- One of two guides at the lower end of a table's sliding tube. Together they stop the tube turning and take its side load.
- Datum: the tube's axis, measured outward.
- Column ridge: runs vertically, with an 11 mm flat tip at 78 mm. Its flanks open 30° each side towards the column wall at 91 mm.
- Carrier: aluminium block with a round socket, 20 mm diameter, floor at 40 mm, mouth at 66 mm.
- Play must be adjustable by 2 mm in or out, using a 4 mm hexagon key through a 5.5 mm hole in the column, on the socket's axis when the table is at its lowest.
- Load: 690 N along the socket's axis with 420 N sideways; slow greased sliding on aluminium.
- Room below the socket's axis: 32 mm. Room to each side of it: 22.5 mm, between the column's screw bosses.
- 600 a year, two per table.

A V groove centres itself on the ridge, so one adjustment takes up play both outward and sideways. Acetal runs quietly on aluminium. The shoe is turned, and the groove is then milled.

The stem is 20.02 mm across and 26 mm long, a light press in the socket. The head is 40 mm across and 20 mm thick. Its 60° groove is 12 mm deep, and the floor starts 2 mm clear of the ridge's tip, so only the flanks touch. Taking up wear closes this gap, and at the full 2 mm outward the floor meets the tip. One flank carries up to 690 + 420/(2 cos 30°) = 930 N on about 420 mm², or 2.2 MPa.

An M8 thread runs 22 mm up the stem for a 20 mm set screw that pushes against the socket's floor. A 6.8 mm hole continues through the head, so the key reaches the screw from outside. In the middle setting the head stands 2 mm off the block and 3 mm from the column's wall.

The model, in CadQuery:

```python
"""Shoe. Its groove rides on a ridge; the set screw in its stem pushes it off the floor of its socket.

The origin is the centre of the stem's inner end, 42 mm from the tube's axis in the middle setting. Z points outward, and the ridge runs along X.
"""

from math import radians, tan
import cadquery as cq

CORE = {4: 3.3, 5: 4.2, 6: 5, 8: 6.8}  # tap drills
EDGE = 0.5
COLUMN_W = 188
COLUMN_WALL = 3
RIDGE_X = 78
RIDGE_W = 11
RIDGE_FLANK = 30
SOCKET_D = 20
SOCKET_X = 40
SHOE_D = 40
SHOE_HEAD = 20
STEM_L = 26
STEM_FIT = 0.02
SHOE_TAP = 22
SHOE_SET = 2
SHOE_X = SOCKET_X + SHOE_SET


def ridge_half(x):
    """Half the width of a guide ridge, so far from the column's axis."""
    return RIDGE_W / 2 + (x - RIDGE_X) * tan(radians(RIDGE_FLANK))


def ridge_section(start):
    """Corners of a guide ridge's section, as (sideways, outward from the column's axis), from start into the column's wall."""
    end = (COLUMN_W - COLUMN_WALL) / 2
    return [(i * ridge_half(y), y) for i, y in ((-1, start), (1, start), (1, end), (-1, end))]


ridge = (
    cq.Workplane("YZ", origin=(0, 0, -SHOE_X))
    .polyline(ridge_section(RIDGE_X - SHOE_SET))
    .close()
    .extrude(SHOE_D, both=True)
)

shoe = (
    cq.Workplane("XY")
    .circle((SOCKET_D + STEM_FIT) / 2)
    .extrude(STEM_L)
    .faces("<Z")
    .edges()
    .chamfer(EDGE)
    .faces(">Z")
    .workplane()
    .circle(SHOE_D / 2)
    .extrude(SHOE_HEAD)
    .cut(ridge)
    .faces("<Z")
    .workplane(origin=(0, 0, 0))
    .cboreHole(CORE[8], 8, SHOE_TAP)  # M8
)

result = shoe
```
